This is the wall of a fixed oven pot, in which a block with hot vials turns. Datum: the centre of the pot's floor, x right, y back, z up; angles from x.

- Block: 140 mm across; keep about 1 mm from it.
- Lid's underside: z = 81. Floor and lid have 3.4 mm holes on R74 at 45, 135, 189, 243, 297 and 351 degrees, for M3 screws.
- Band heater, 500 W: clamps on a diameter of 154 mm, z = 7 to 71.
- Probe: 3 mm, reaching 30 mm down from the top on R74 at 108 degrees.
- A shutter blade sweeps under the rear wall between x = -36 and 21, its top at z = -0.5. It needs 1.5 mm above it.
- An M4 earth screw with two ring terminals goes on the left side, at z = 76, and mustn't reach the block.
- Up to 230 °C, heated evenly. 300 a year.

Even heat asks for a good conductor all round, so the sleeve is aluminium, turned and bored from tube.

The bore is 142 mm, 1 mm from the block, and the outside is the heater's 154 mm. That makes the wall 6 mm, which leaves 1.5 mm on each side of an M3 thread. Six such threads, 7.5 mm deep, stand in each end. The 3.1 mm probe hole goes 31 mm down in the middle of the same wall, so the probe reads the metal and not the air.

A notch 1.5 mm high, from x = -38 to 30, lets the blade pass under the rear wall. It takes less than 2% of the height, so the wall still carries heat across it.

For the earth screw, a flat 0.5 mm deep is milled on the left over the top 9.5 mm. It begins at z = 71.5, just above the heater, and gives the terminal a true seat. Its M4 thread goes through the remaining 5.5 mm.

The part in CadQuery (millimetres):

```python
"""Heater sleeve."""

import math
import cadquery as cq

PITCH = {2.5: 0.45, 3: 0.5, 4: 0.7, 5: 0.8, 6: 1, 8: 1.25, 12: 1}  # M12 is fine


def polar(r, angle):
    return r * math.cos(math.radians(angle)), r * math.sin(math.radians(angle))


Z_UPPER = 239
T_DECK = 8
BLOCK_D = 140
SLEEVE_D = 154
SLEEVE_BORE = BLOCK_D + 2
T_POT = 4
SPACER = (12, 4.5, 18)
OVEN_POST_L = 122
Z_DECK = Z_UPPER + T_DECK
Z_FLOOR = Z_DECK + SPACER[2] + T_POT
Z_BRIDGE = Z_DECK + OVEN_POST_L  # its underside
LID_GAP = 15
Z_LID = Z_BRIDGE - LID_GAP  # its top
SLEEVE_R, SLEEVE_H = (SLEEVE_D + SLEEVE_BORE) / 4, Z_LID - T_POT - Z_FLOOR
SLEEVE_SCREWS = [polar(SLEEVE_R, 135 + 54 * k) for k in range(6)]
POT_EARTH_Z = SLEEVE_H - 5
POT_EARTH_FLAT = (0.5, 9.5)
OVEN_PROBE_L = 30
OVEN_PROBE = polar(SLEEVE_R, 108)
SLEEVE_NOTCH = (-38, 30, 1.5)
POT_EARTH_X = POT_EARTH_FLAT[0] - SLEEVE_D / 2


def drilling(*steps):
    """A hole down from the origin, in steps of (diameter, depth), that ends as a drill leaves it."""
    points, top = [(0, 0)], 0
    for d, depth in steps:
        points += [(d / 2, top), (d / 2, -depth)]
        top = -depth
    points.append((0, top - 0.3 * steps[-1][0]))
    return cq.Workplane("XZ").polyline(points).close().revolve(360, (0, 0), (0, 1))


def blind_thread(d, depth):
    """Tapped to depth, drilled three pitches further."""
    return drilling((d, depth), (core(d), depth + 3 * PITCH[d]))


def core(d):
    return round(d - PITCH[d] + 0.04, 1)


SLEEVE_THREAD = 7.5
PROBE_BORE = (3.1, OVEN_PROBE_L + 1)

sleeve = (
    cq.Workplane("XY")
    .circle(SLEEVE_D / 2)
    .circle(SLEEVE_BORE / 2)
    .extrude(SLEEVE_H)
    .faces(">Z")
    .chamfer(0.5)
)

x0, x1, h = SLEEVE_NOTCH
notch = cq.Workplane("XY").box(x1 - x0, SLEEVE_D, h, centered=False).translate((x0, 0, 0))
sleeve = sleeve.cut(notch)

# screws from above and below
thread = blind_thread(3, SLEEVE_THREAD)
for x, y in SLEEVE_SCREWS:
    sleeve = sleeve.cut(thread.translate((x, y, SLEEVE_H)))
    sleeve = sleeve.cut(thread.mirror("XY").translate((x, y, 0)))

sleeve = sleeve.cut(drilling(PROBE_BORE).translate((*OVEN_PROBE, SLEEVE_H)))

# flat and hole for the earth screw
flat = (
    cq.Workplane("XY")
    .box(SLEEVE_D, 40, POT_EARTH_FLAT[1], centered=(False, True, False))
    .translate((POT_EARTH_X - SLEEVE_D, 0, SLEEVE_H - POT_EARTH_FLAT[1]))
)
earth = (
    cq.Workplane("YZ", origin=(POT_EARTH_X, 0, POT_EARTH_Z))
    .circle(4 / 2)
    .extrude((SLEEVE_D - SLEEVE_BORE) / 2)  # tapped
)
sleeve = sleeve.cut(flat).cut(earth)

result = sleeve
```
